Design the rear cover of a washed-down servo motor (IP65). It encloses a sensor board and lets one lead out at the top.

Datum: the flat aluminium face it seals on, and the motor's axis.
- M3 blind threads on radius 31, at 45 degrees and every 90 degrees on; screw heads 5.6 mm across.
- A 1.5 mm rubber gasket, to be pressed to 1.2 mm.
- Board: radius 22.5, up to 12.1 mm from the face; screw heads on it to 14.2 mm, a loop of wires to 16.5 mm.
- Other screw heads begin at radius 37.7.
- The lead's rubber strain relief needs a flat seat of 14 x 13 mm, 38.5 mm above the axis and centred 10.7 mm from the face. Its neck is 10.3 mm across, with a barb 5.2 mm behind the seat.
- Room: 30 mm from the face.
- Up to 105 C; 20,000 a year.

A thin, sealed cup with a side outlet is a moulding. PA6 with 30 % glass stays stiff at 105 C, so the rim keeps its pressure on the gasket.

The cup is 36 mm in radius and 19 mm high, with 2 mm walls and roof. It stands 1.2 mm off the face, so the roof's inside lies at 18.2 mm, 1.7 mm beyond the wires. Four feet, 5.4 mm across and 1.2 mm high, meet the aluminium and stop the screws from crushing the gasket. The wall is drawn in round each screw, and the heads sit on ears 3 mm thick. Inside corners at the roof have 1 mm fillets.

At the top a block grows out to the flat seat. Its 10 mm hole squeezes the 10.3 mm neck, and the wall is thin enough for the barb to spring out behind it. This block and its hole need one slide in the mould; all other faces draw along the axis.

The model, in FreeCAD:

```python
"""Encoder cover. Its rim lies at z = 0, 1.2 mm above the aluminium face; Z is the motor's axis, and +Y is up, toward the lead."""

import math
import FreeCAD as App
import Part
from FreeCAD import Vector


def tan(degrees):
    return math.tan(math.radians(degrees))


def polar(radius, degrees):
    return radius * math.cos(math.radians(degrees)), radius * math.sin(math.radians(degrees))


GASKET_GAP = 1.2
COVER_FOOT_D = 5.4
COVER_R, COVER_L, COVER_WALL, COVER_EAR, COVER_SCALLOP = 36, 19, 2, 3, 3.6
COVER_FILLET, COVER_ROOM_R = COVER_WALL / 2, 1.5  # inside, under its roof and beside its scallops
COVER_SCREWS = [polar(31, 45 + 90 * k) for k in range(4)]
OUTLET_Y, OUTLET_Z, OUTLET_STEPS = 38.5, 9.5, [(14, 13, 7.5), (12, 11, 11)]  # the encoder lead's strain relief: width, length and height of each step
OUTLET_NECK_D = 10


def scalloped(z, radius, scallop, corner=0.8, inset=0):
    """The cover's round outline, drawn in at its four screws, at height z, with its sides leaning in by 1 degree."""
    lean = z * tan(1) + inset
    radius, scallop, corner = radius - lean, scallop + lean, corner - lean
    screw = math.hypot(*COVER_SCREWS[0])
    # centre of the corner's arc, along and across the line to the screw
    v = scallop + corner
    u = math.sqrt((radius - corner) ** 2 - v ** 2)
    phi = math.degrees(math.atan2(v, u))
    rim_u, rim_v = polar(radius, phi)
    mid_u, mid_v = polar(corner, (phi - 90) / 2)
    edges = []
    for k in range(4):
        angle = 45 + 90 * k
        c, s = polar(1, angle)

        def at(along, across):
            return Vector(c * along - s * across, s * along + c * across, z)

        next_rim = Vector(*polar(radius, angle + 90 - phi), z)
        edges += [
            Part.Arc(at(rim_u, -rim_v), at(u + mid_u, -v - mid_v), at(u, -scallop)).toShape(),
            Part.LineSegment(at(u, -scallop), at(screw, -scallop)).toShape(),
            Part.Arc(at(screw, -scallop), at(screw - scallop, 0), at(screw, scallop)).toShape(),
            Part.LineSegment(at(screw, scallop), at(u, scallop)).toShape(),
            Part.Arc(at(u, scallop), at(u + mid_u, v + mid_v), at(rim_u, rim_v)).toShape(),
            Part.Arc(at(rim_u, rim_v), Vector(*polar(radius, angle + 45), z), next_rim).toShape(),
        ]
    return Part.Wire(edges)


def rounded_rectangle(y, width, height, corner):
    """A rounded rectangle across Y, around the outlet's axis."""
    edges = []
    x, z = width / 2 - corner, height / 2 - corner
    centres = [(x, z), (-x, z), (-x, -z), (x, -z)]

    def at(k, degrees):
        dx, dz = polar(corner, degrees)
        return Vector(centres[k][0] + dx, y, OUTLET_Z + centres[k][1] + dz)

    for k in range(4):
        start = 90 * k
        edges.append(Part.Arc(at(k, start), at(k, start + 45), at(k, start + 90)).toShape())
        edges.append(Part.LineSegment(at(k, start + 90), at((k + 1) % 4, start + 90)).toShape())
    return Part.Wire(edges)


def cover_room():
    roof = COVER_L - COVER_WALL
    size = (COVER_R - COVER_WALL, COVER_SCALLOP + COVER_WALL, COVER_ROOM_R)
    room = Part.makeLoft([scalloped(0, *size), scalloped(roof, *size)], True, True)
    return room.makeFillet(COVER_FILLET, [e for e in room.Edges if e.CenterOfMass.z > roof - 0.01])


# the round ears' disc, and the scalloped cover above it with its top edge chamfered by 0.4
cover = Part.makeCone(COVER_R, COVER_R - COVER_EAR * tan(1), COVER_EAR)
upper = Part.makeLoft([
    scalloped(COVER_EAR, COVER_R, COVER_SCALLOP),
    scalloped(COVER_L - 0.4, COVER_R, COVER_SCALLOP),
    scalloped(COVER_L, COVER_R, COVER_SCALLOP, inset=0.4),
], True, True)
cover = cover.fuse(upper).removeSplitter()

width, length = OUTLET_STEPS[0][:2]
grow = 6 * tan(2)
outlet = Part.makeLoft([
    rounded_rectangle(OUTLET_Y, width, length, 1),
    rounded_rectangle(OUTLET_Y - 6, width + 2 * grow, length + 2 * grow, 1 + grow),
], True, True)
cover = cover.fuse(outlet).removeSplitter()

cover = cover.cut(cover_room())
cover = cover.cut(Part.makeCylinder(OUTLET_NECK_D / 2, 7, Vector(0, OUTLET_Y, OUTLET_Z), Vector(0, -1, 0)))

# feet, which the screws draw onto the aluminium face
feet = [Part.makeCylinder(COVER_FOOT_D / 2, GASKET_GAP, Vector(x, y, -GASKET_GAP)) for x, y in COVER_SCREWS]
cover = cover.multiFuse(feet).removeSplitter()
for x, y in COVER_SCREWS:
    cover = cover.cut(Part.makeCylinder(3.4 / 2, COVER_L + 2 * GASKET_GAP, Vector(x, y, -2 * GASKET_GAP)))

result = cover
Part.show(result)
```
